- Covers the wheels inside the right track of a pool robot. The owner takes it off by hand to change the track.
- Datum: x outward from the robot's centre, y forward, z up from the floor.
- Track loop: runs round radii of 47.9 at (y −134, z 53) and (125, 53), and 17.3 at (−91, 108). Its outer edge is at x 181.
- Turning wheels end at x 174.6.
- Fixed discs, 21 across, at both wheel axles: faces at x 172.8, each with a screw head 7.4 across and 3.2 high.
- Two fixed pedestals at (−34, 60) and (33, 60): faces at x 158, each with a dowel 9.4 across and 5 high. Above and below it are windows 10.4 × 3.3 through a 2.5 wall, outer edges 15.1 from the dowel's centre.
- Scrapes along pool walls; sun and chlorine.
- 20,000 a year.

The plate has to come off without tools yet stay on when it scrapes a wall, so it snaps on. It is moulded in ASA with a 2.5 mm wall; two slides free the hooks.

Its outline follows the track's loop 1 to 3 mm inside the belt, and its rim starts at x 176.6, 2 mm clear of the wheels. The face stands at x 183, just proud of the track, with bevels at the rear, front and bottom so that it slides off edges.

Sleeves over the two dowels locate it. Two more stand on the fixed wheel discs, round the screw heads, and stop a knock from pushing the ends on to the wheels.

Four hooks reach into the windows. Each arm is about 21 mm long and 1.7 mm thick and bends 0.8 mm: 1.5 × 1.7 × 0.8 / 21² = 0.5% strain. Their backs slope at 45°, 0.9 in 0.9, which releases them when the rim is prised. A back of 60°, which rises 0.9 in 0.5, would hold fast once friction passes 0.5 / 0.9 = 0.56, and ASA on ASA, much like ABS, has about 0.6 or more. Bending a pedestal's two arms takes 2 × 10 × 1.7² × 2200 × 0.0046 / (6 × 21) = 4.6 N, so at a friction of 0.6 they let go at about 4.6 × (0.6 + 1) / (1 − 0.6) = 18 N a pedestal.

The model, in build123d:

```python
"""Right side plate."""

from math import acos, atan2, cos, degrees, hypot, radians, sin, tan
from build123d import *

SUB = Mode.SUBTRACT
SIDES = (-1, 1)
WALL = 2.5
DRAFT = 1
BLEND = 1.2  # on the rim of the face
AXLE_Z, REAR_Y, FRONT_Y = 53, -134, 125
ROLLER_AT, ROLLER_R = (-91, 108), 15.2
TRACK_R = 47.3
COG_H = 2.1
TRACK_SHORT = 1.2
AXLES = [(REAR_Y, AXLE_Z), (FRONT_Y, AXLE_Z), ROLLER_AT]
STUB_END = 170.3
PEDESTALS = (-34, 33)
PEDESTAL_Z = 60
PEDESTAL_X = 158
HOOK_SPAN = 30
DOWEL_R = 4.7
PLATE_X, PLATE_EDGE, PLATE_WALL = 183, 176.6, 2.5


def polar(r, angle, x=0, y=0):
    return x + r * cos(radians(angle)), y + r * sin(radians(angle))


def rod(start, end, r, draft=0):
    """A round pin of radius r at its start, which narrows by the draft."""
    way = Vector(end) - Vector(start)
    plane = Plane(start, z_dir=way)
    if draft:
        return Solid.make_cone(r, r - way.length * tan(radians(draft)), way.length, plane)
    return Solid.make_cylinder(r, way.length, plane)


def polygon(points, plane=Plane.XY):
    return Face(Wire.make_polygon([plane.from_local_coords(p) for p in points]))


def tangents(circles):
    """The outward normal of the straight that leaves each circle, going round anticlockwise."""
    return [degrees(atan2(b[1] - a[1], b[0] - a[0]) - acos((a[2] - b[2]) / hypot(b[0] - a[0], b[1] - a[1])))
            for a, b in zip(circles, circles[1:] + circles[:1])]


def wrap(circles, grow=0, plane=Plane.XY):
    """The outline of arcs and straights round circles (u, v, r); a negative radius is an inside corner."""
    normals, edges = tangents(circles), []
    spot = lambda c, angle: plane.from_local_coords(polar(c[2] + grow, angle, *c[:2]))
    for k, c in enumerate(circles):
        come, leave = normals[k - 1], normals[k]
        turn = (leave - come) % 360 - 360 * (c[2] < 0)
        edges.append(Edge.make_three_point_arc(spot(c, come), spot(c, come + turn / 2), spot(c, leave)))
        edges.append(Edge.make_line(spot(c, leave), spot(circles[(k + 1) % len(circles)], leave)))
    return Wire(edges)


def corners(u0, u1, v0, v1, r, far_r=None):
    f = far_r or r
    return [(u0 + r, v0 + r, r), (u1 - r, v0 + r, r), (u1 - f, v1 - f, f), (u0 + f, v1 - f, f)]


def tapered(circles, start, end, grow=0, draft=DRAFT, plane=Plane.XY):
    """A wrapped outline drawn from one height to another, narrowing by the draft."""
    less = abs(end - start) * tan(radians(draft))
    return Solid.make_loft([wrap(circles, grow, plane.offset(start)), wrap(circles, grow - less, plane.offset(end))], True)


def common_edges(part, *bodies):
    """The part's edges in which the bodies' surfaces meet."""
    skins = [body.shell() for body in bodies]
    return [edge for edge in part.edges() if all(skin.distance_to(edge @ t) < 0.02 for skin in skins for t in (0.1, 0.5, 0.9))]


def track_path(grow=0):
    """The circles that the track's inner face follows as moulded, before it is stretched over the wheels."""
    return [(REAR_Y + TRACK_SHORT, AXLE_Z, TRACK_R + grow), (FRONT_Y - TRACK_SHORT, AXLE_Z, TRACK_R + grow), (*ROLLER_AT, ROLLER_R + COG_H + grow)]


def plate_face(grow=0):
    """All that lies behind the side plate's face, which is bevelled to the rear, the front and the bottom."""
    x = PLATE_X + grow
    plan = polygon([(100, -200), (x - 3.8, -200), (x, -95), (x, FRONT_Y), (x - 3.6, FRONT_Y + 60), (100, FRONT_Y + 60)])
    end = polygon([(100, -5), (x - 2.8, -5), (x, 32), (x, 150), (100, 150)], Plane.XZ.offset(250))
    return Solid.extrude(plan.moved(Pos(0, 0, -10)), (0, 0, 170)) & Solid.extrude(end, (0, 500, 0))


back = PLATE_X - PLATE_WALL / 2
with BuildPart() as plate:
    outline = tapered(track_path(-1), PLATE_EDGE, PLATE_X + 1, 0, 2, Plane.YZ)
    add(outline & plate_face())
    fillet(common_edges(plate, outline, plate_face()), BLEND)
    add(tapered(track_path(-1 - PLATE_WALL), PLATE_EDGE, PLATE_X + 1, 0, 2, Plane.YZ) & plate_face(-PLATE_WALL), mode=SUB)
    # sleeves that stand on the wheels' discs, and keep the plate's ends off the wheels
    for at in AXLES[:2]:
        foot, root = (STUB_END + WALL, *at), (PLATE_X, *at)
        add((rod(foot, root, 6.2, -0.6) - rod(foot, root, 4.8, 0.6)) & plate_face(-PLATE_WALL / 2))
    # sleeves that stand on the frame's pedestals round their dowels, and snap hooks, whose 45 degree backs let go at about 18 N a pedestal when the plate is prised off by its rim; steeper ones may lock
    catch = PEDESTAL_X - WALL + 0.1
    for y in PEDESTALS:
        add(rod((PEDESTAL_X, y, PEDESTAL_Z), (back, y, PEDESTAL_Z), 6, -0.6) - rod((PEDESTAL_X, y, PEDESTAL_Z), (back, y, PEDESTAL_Z), DOWEL_R + 0.2, 0.6))
        for s in SIDES:
            hook = [(back, 0.9), (PLATE_EDGE, 0.8), (PLATE_EDGE, 0), (catch, 0), (catch - 0.9, 0.9), (catch - 1.5, 0.85), (catch - 4.7, -0.4), (catch - 4.7, -1.5), (back, -1.8)]
            side = polygon([(x, PEDESTAL_Z + s * (HOOK_SPAN / 2 + up)) for x, up in hook], Plane.XZ.offset(10 - y))
            add(Solid.extrude(side, (0, 20, 0)) & tapered(corners(y - 5, y + 5, 0, 120, 1), back + 1, 150, 0.1, 0.6, Plane.YZ))

result = plate.part
```
